A folding fireplace screen needs an upright for the outer edge of its panels that also serves as the panel's leg. Measured from the hearth, a 1.5 mm cap closes its foot, a 16 mm square bottom rail meets its inner face between 36 and 52 mm, and a 16 mm square top rail meets it at the top corner, 830 mm up, where no open end may show. Eight 6 mm square bars end on the inner face, and mesh laps the back. Half the uprights carry 10 mm long hinge barrels on the rear outer corner, 123 and 743 mm up; lifting loads each with 64 N sideways and one with 78 N endwise, 4.4 mm behind the face. Folding also twists each with up to 0.85 N m, the drag of its tight pin. Air heated during joining must escape into the bottom rail, which is vented. A 50 N hand push may come at mid-height, near a fire. The yearly need is 8,000.

The piece is a leg and a frame side at once, so I make it from one length of 16 × 16 × 1.2 mm S235 square tube, matching the rails' faces. It is sawn square at the foot for the cap and at 45 degrees at the top, so that the corner closes without an open end. Its long side measures 828.5 mm, which with the 1.5 mm cap makes 830.

A 50 N push halfway between the rails gives at most 50 × 778 / 4 = 9.7 N m, or 32 MPa on about 305 mm³. The wall under a barrel, taken as 10 × 1.2 mm, sees more: 64 × 4.4 / 2.4 + 78 × 4.4 / 20 = 135 MPa, of 235. That is lifting alone, on one wall. The pin's drag in folding brings the twist to 64 × 4.4 + 850 = 1,132 N mm. That is too much for one wall, but the barrel sits on a corner and can't turn without bending both walls that meet there. Ten millimetres of each gives way only at 235 × 10 × 1.2² / 4 = 846 N mm, so the two hold 1,692 N mm. The endwise load takes another 78 × 4.4 / (235 × 1.2 × 10² / 4) = 5%. The 1.2 mm wall thus holds, at about 72% of what it can bear, though its surface may just yield beside the weld.

A 3 mm vent goes through the inner wall only, 42.5 mm from the sawn foot. That is 44 mm above the hearth, the middle of the bottom rail, whose end covers the hole. The sole can then be closed completely.

The model, in OpenSCAD:

```openscad
// Leg stile, lying along x: x = 0 is the sawn foot, 1.5 mm above the hearth, and -y is the inner face.

$fn = 96;

HEIGHT = 830;
LEG = 36;
TUBE = 16;
TUBE_R = 2;
WALL = 1.2;
CAP_T = 1.5;  // cap under each leg, dressed flush
VENT_D = 3;  // lets the hot air out while welding: from each leg stile into the bottom rail
LENGTH = HEIGHT - CAP_T - TUBE / 2;
VENT_X = LEG + TUBE / 2 - CAP_T;
eps = 0.01;

module rounded_square(size, r) {
    offset(r) offset(delta = -r) square(size, center = true);
}

module tube() {
    rotate([90, 0, 90])
        linear_extrude(LENGTH + TUBE)
            difference() {
                rounded_square(TUBE, TUBE_R);
                rounded_square(TUBE - 2 * WALL, TUBE_R - WALL);
            }
}

// A length of stock along x from 0, mitred so that its long side is +y.
module mitre() {
    linear_extrude(2 * TUBE, center = true)
        polygon([[-TUBE, -TUBE], [LENGTH - TUBE, -TUBE], [LENGTH + TUBE, TUBE], [-TUBE, TUBE]]);
}

module vent() {
    translate([VENT_X, -TUBE / 2 - eps, 0])
        rotate([-90, 0, 0])
            cylinder(d = VENT_D, h = TUBE / 4 + eps);
}

difference() {
    intersection() {
        tube();
        mitre();
    }
    vent();
}
```
